The lower half of a slide-in battery case for a small quadcopter, needed 200,000 times a year, holds a soft lithium cell of 51 x 17.4 x 6.0 mm with a 2 long protection board ahead of it, and a power socket 8 wide and 3.4 long whose 7 wide nose looks out at the front from z = 13.2 upward. With y toward the tail and z up from the aircraft's floor, the case slides forward on rails at z = 10.8, through a mouth 20.6 wide in the tail wall at y = 38.4, to stops at y = -16.6; a lid 60 x 20 x 1.05 closes it at z = 18.25, with a lip all round, 0.7 wide and 0.35 deep, that needs an opening of at least 17.8 x 57.8. The aircraft's plug pushes the socket rearward each time, a finger must be able to pull the case out from below, where the belly ends at z = 8.8, and the pouch must be guarded from sharp edges and knocks.

A pouch cell has no shell of its own, so the tray closes it in on all sides but the top. It is moulded in ABS, which welds well to a lid of the same plastic.

Walls and floor are 1.05. The room is 17.9 x 57.9 at the rim and 6.4 deep, which leaves 0.4 over the cell for tape and swelling. At the cell's rear end that is not so: the lid's lip hangs 0.35 into the room and leaves only 0.05, so any thicker tape under the cell presses the pouch against the lip's hard edge. The lid's designer is therefore asked to leave the lip out along the rear wall, for the 16.4 between its two side runs. These clear the cell's rounded sides, and their ends still locate the lid against the rear wall. With that gap in the lip the cell has its 0.4 at the rear end too, and the tray stays as it is. The room's inside corners have a 0.5 radius, which lowers the stress there in a knock.

The front wall has a notch for the socket's nose. Its sides lean 3° so that the mould's halves shut on a slope. A cross rib stands just behind the socket and takes the plug's push, which would otherwise reach the protection board.

Rounded front corners lead the case into the mouth. Under the rear wall, outside the tail, a tab 12 wide reaches 4 down to z = 6.8, which is 2 below the belly, for a finger to hook.

The model, in build123d:

```python
"""Battery tray. Closed all round the cell. A finger hooks the tab under its rear wall while the thumb presses the latch on the lid."""

import math
from build123d import *

RIB_DRAFT = 0.7  # of the walls, the rib and the tab
SHUT_OFF = 3  # lean of a window's edge where the mould's halves shut on each other
COVE = 0.5  # radius of an inside corner between two walls
PACK_L, PACK_W, PACK_H, PACK_FRONT, PACK_Z, PACK_WALL, PACK_ROUND, PACK_CORNER = 60, 20, 8.5, -16.6, 10.8, 1.05, 1.0, 1.6
PACK_REAR, PACK_TOP = PACK_FRONT + PACK_L, PACK_Z + PACK_H
PACK_RIM = PACK_TOP - PACK_WALL
PULL_TAB_W, PULL_TAB_H, PULL_TAB_T = 12, 4, 1.2  # it ends 2 below the belly
SOCKET_W, SOCKET_L, SOCKET_NOSE_W, SOCKET_NOSE_Z = 8, 3.4, 7, 13.2
SOCKET_Y = PACK_FRONT + PACK_WALL + 0.15
PIN_Z = 15.6


def slope(degrees):
    return math.tan(math.radians(degrees))


def fin(x, y, width, length, start, end, draft=RIB_DRAFT):
    """A rib that measures width x length at its free end, and has draft from there back to start."""
    more = 2 * slope(draft) * abs(end - start)
    return Solid.make_loft([Wire.make_rect(width + m, length + m, Plane((x, y, z))) for m, z in ((more, start), (0, end))], ruled=True)


def pack_outline(inset, z):
    """The battery case in plan; its front corners lead it into the bay."""
    with BuildSketch(Plane.XY.offset(z)) as outline:
        with Locations((0, PACK_FRONT + PACK_L / 2)):
            RectangleRounded(PACK_W - 2 * inset, PACK_L - 2 * inset, max(PACK_CORNER - inset, 0.3))
    return outline.sketch


def pack_room(wall=PACK_WALL):
    """The room in the tray, coved in all its corners."""
    with BuildPart() as room:
        with BuildSketch(Plane.XY.offset(PACK_RIM)):
            with Locations((0, PACK_FRONT + PACK_L / 2)):
                Rectangle(PACK_W - 2 * wall, PACK_L - 2 * wall)
        extrude(amount=PACK_Z + wall - PACK_RIM, taper=RIB_DRAFT)
        fillet(room.edges() - room.edges().group_by(Axis.Z)[-1], COVE + PACK_WALL - wall)
    return room.part


def socket_notch(reach=PACK_FRONT - 1):
    return fin(0, (reach + PACK_FRONT + PACK_WALL + 0.3) / 2, SOCKET_NOSE_W + 0.2, PACK_FRONT + PACK_WALL + 0.3 - reach, PACK_TOP, SOCKET_NOSE_Z - 0.1, SHUT_OFF)


with BuildPart() as tray:
    loft([pack_outline(slope(RIB_DRAFT) * (PACK_RIM - PACK_Z), PACK_Z), pack_outline(0, PACK_RIM)])
    fillet(tray.edges().group_by(Axis.Z)[0], PACK_ROUND)
    add(fin(0, PACK_REAR - PULL_TAB_T / 2 - 0.2, PULL_TAB_W, PULL_TAB_T, PACK_Z + 0.7, PACK_Z - PULL_TAB_H))
    fillet(tray.edges().group_by(Axis.Z)[0], 0.4)
    add([pack_room(), socket_notch()], mode=Mode.SUBTRACT)
    add(fin(0, SOCKET_Y + SOCKET_L + PACK_WALL / 2 + 0.05, SOCKET_W, PACK_WALL, PACK_Z + 0.5, PIN_Z - 0.6))  # takes the plug's push

result = tray.part
```
